The control box of a mobile robot, 260 mm long and about 5 kg, hangs in a 340 mm wide opening of a sheet-metal tray. It needs a support at each end. The box is 1.5 mm stainless, gasketed, and must not be pierced.

From the box's centre, its end walls are at 130 mm and the opening's edges at 170 mm. On each side the tray has two M6 threaded inserts at 186 mm, 110 mm apart. Their flat heads, 46 mm above the underside of the box, are what you rest on. The end wall is 176 mm wide.

Reckon with three times the weight when the robot crosses a step. The box must lift straight up once its screws are out. Robots per year: 12, so 24 supports.

Screws through the wall are ruled out, so the support is welded on, and that makes it 304 like the box. An angle does the job: a 30 mm upright leg lies against the end wall, and a foot reaches 68 mm outward over the tray. Nothing hooks under the opening's edge, so the box lifts straight out.

It is laser cut from 2.66 mm sheet and bent once, with an inner radius of one thickness. A length of 140 mm spreads the weld along the thin wall and leaves 15 mm beyond each screw.

At three times the weight each ear carries about 75 N, some 53 mm out from its upright. That is 4 N m on a section 140 mm wide, or 24 MPa.

The two holes are 7.5 mm for M6, since a bend and a weld lie between them and those on the other ear.

The part in build123d (millimetres):

```python
"""Control ear. An angle welded on an end of the control box; its foot lies on two rivet nuts in the tray.
x and y run from the box's centre; z = 0 is the underside of the foot, 46 above that of the box."""

from build123d import *

WEB = 2.66
LOOSE = {4: 5.2, 6: 7.5}  # where bends or welds lie between the holes
CONTROL_L = 260
HANGER_X = 186
HANGER_PITCH = 110
HANGER_L = 140
HANGER_H = 30


def bent(middle, t, plane=Plane.XY):
    """The section of a sheet t thick along a middle line, with an inner radius t at each corner."""
    with BuildLine() as path:
        FilletPolyline(*middle, radius=1.5 * t)
    with BuildSketch(plane) as section:
        with BuildLine():
            for edge in path.edges():
                for side in (t / 2, -t / 2):
                    a, m, b = (edge @ s + (edge % s).rotate(Axis.Z, 90) * side for s in (0, 0.5, 1))
                    Line(a, b) if edge.geom_type == GeomType.LINE else ThreePointArc(a, m, b)
            for end, near in (middle[:2], middle[:-3:-1]):
                across = (Vector(near) - Vector(end)).normalized().rotate(Axis.Z, 90) * t / 2
                Line(Vector(end) - across, Vector(end) + across)
        make_face()
    return section.sketch


def circles(d, points, plane=Plane.XY):
    with BuildSketch(plane) as sketch:
        with Locations(*points):
            Circle(d / 2)
    return sketch.sketch


def pierce(d, points, plane=Plane.XY, reach=20):
    """Round holes through what lies within reach of the plane."""
    extrude(circles(d, points, plane), amount=reach, both=True, mode=Mode.SUBTRACT)


SIDES = (1, -1)

x, z = (CONTROL_L + WEB) / 2, WEB / 2
with BuildPart() as ear:
    extrude(bent([(x, HANGER_H), (x, z), (HANGER_X + 12, z)], WEB, Plane.XZ), amount=HANGER_L / 2, both=True)
    pierce(LOOSE[6], [(HANGER_X, s * HANGER_PITCH / 2) for s in SIDES])

result = ear.part
```
